M6 screws join the 2 mm steel cover of a firefighting robot to the hull and to its removable decks, and at ten places this part gives the screw something to bite on. At two places the screw comes up through a 10 mm hull rim, with its axis 16 mm from the cover's upright front wall; at the other eight it comes down through a 2 mm removable deck, 15 mm from a side wall, which at four of them leans outward below the deck, about 28° from square to it. Shaking puts about 200 N on each, decks are taken off for repairs again and again, heat and spray reach it, and 1,000 a year are to be made.

Two millimetres of sheet hold barely two turns of an M6 thread, so the screw needs a thicker piece fixed to the wall. A block of S235, 6 mm thick, gives a thread as long as the screw is wide and welds readily to the steel cover.

One shape serves all ten places. It is 32 × 30 mm with the thread in the middle, so the axis lies 16 mm from one pair of edges and 15 mm from the other. The first pair suits the front wall and the second the side walls, and the piece works either way up. Where the side wall leans, only the plate's upper edge touches it, and the seam has to fill a gap that widens to about 3 mm at the underside.

At 200 N on a 16 mm lever the plate bends with about 18 MPa beside its seam. Laser cutting and one tapped hole make it, with no bend.

The model, in CadQuery:

```python
"""Cover lug."""

import cadquery as cq

SIDES = (-1, 1)  # left, right
COVER_HALF = 258
NOSE_LOW = (-548, COVER_HALF, 491)
COVER_LUGS, LUG_W, LUG_T = [(-532, s * 222) for s in SIDES], 30, 6

result = (
    cq.Workplane("XY")
    .rect(2 * (COVER_LUGS[0][0] - NOSE_LOW[0]), LUG_W)
    .circle(6 / 2)
    .extrude(LUG_T)
)
```
